Under each end of a welded steel stand runs a solid bar, 40 mm square and 456 mm long. I need what joins two swivel castors to that bar.

Datum: the middle of the bar's length is x = 0, its outer face y = 0 with y inward, and its underside z = 0. The castors' axes are at x = ±78, y = 60. Each has a top plate of 70 x 58 mm, 3 mm thick, with M6 holes on 54 x 42 mm. Its wheel trails 22 mm from the swivel axis. Levelling feet with 80 mm pads stand at x = ±204.

The loaded stand weighs about 80 kg, and on a bad floor two castors carry it: 400 N each. The stand is painted after welding. Two a stand makes 120 a year.

The castors sit inside the bar's edge, so the plate is a short cantilever. With the wheel trailing inward, 400 N acts 42 mm from the bar. Two of each castor's M6 holes lie on the bar's inner edge, at y = 39, and leave 58 mm of the castor's 70 mm width. There, 10 mm steel sees 16.8 N m / 967 mm³ = 17 MPa, which is little for mild steel.

The thickness comes from the threads: M6 is tapped right through, so no nuts are needed above, where a spanner would hardly reach. The bar covers the row at y = 39, so the holes are tapped before welding, and no weld is laid along the bar's inner edge where they are. M6 x 12 screws end 1 mm short of the bar; longer ones would jam against it.

One plate of mild steel, 240 x 87 mm, takes both castors and keeps them level with each other. It is laser-cut and welded to the bar. It starts 8 mm behind the bar's outer face, which leaves a ledge for the weld, and ends 6 mm beyond the castors' plates. Its ends stay clear of the feet. The corners are rounded to 4 mm.

CAD program (CadQuery, mm):

```python
"""Castor plate. x and y are as in the brief, but z = 0 is the floor: the bar's underside is at z = 110."""

import cadquery as cq

SIDES = (-1, 1)

TABLE_TOP = 865
TUBE = 40
STAND_TOP_T = 10
STAND_Z = (150, TABLE_TOP - STAND_TOP_T)
CASTOR_PLATE_T = 10
CASTOR_BOLT_SIZE = 6
CASTOR_BOLTS = [(a * 27, b * 21) for a in SIDES for b in SIDES]
STAND_CASTORS = [(s * 78, 60) for s in SIDES]

z = STAND_Z[0] - TUBE
plate = (
    cq.Workplane("XY", origin=(0, 0, z - CASTOR_PLATE_T))
    .center(0, (8 + 95) / 2)
    .rect(240, 95 - 8)
    .extrude(CASTOR_PLATE_T)
    .edges("|Z")
    .fillet(4)
)

# Tapped holes through the plate
holes = (
    cq.Workplane("XY", origin=(0, 0, z - CASTOR_PLATE_T))
    .pushPoints([(x + u, y + v) for x, y in STAND_CASTORS for u, v in CASTOR_BOLTS])
    .circle(CASTOR_BOLT_SIZE / 2)
    .extrude(CASTOR_PLATE_T)
)

result = plate.cut(holes)
```
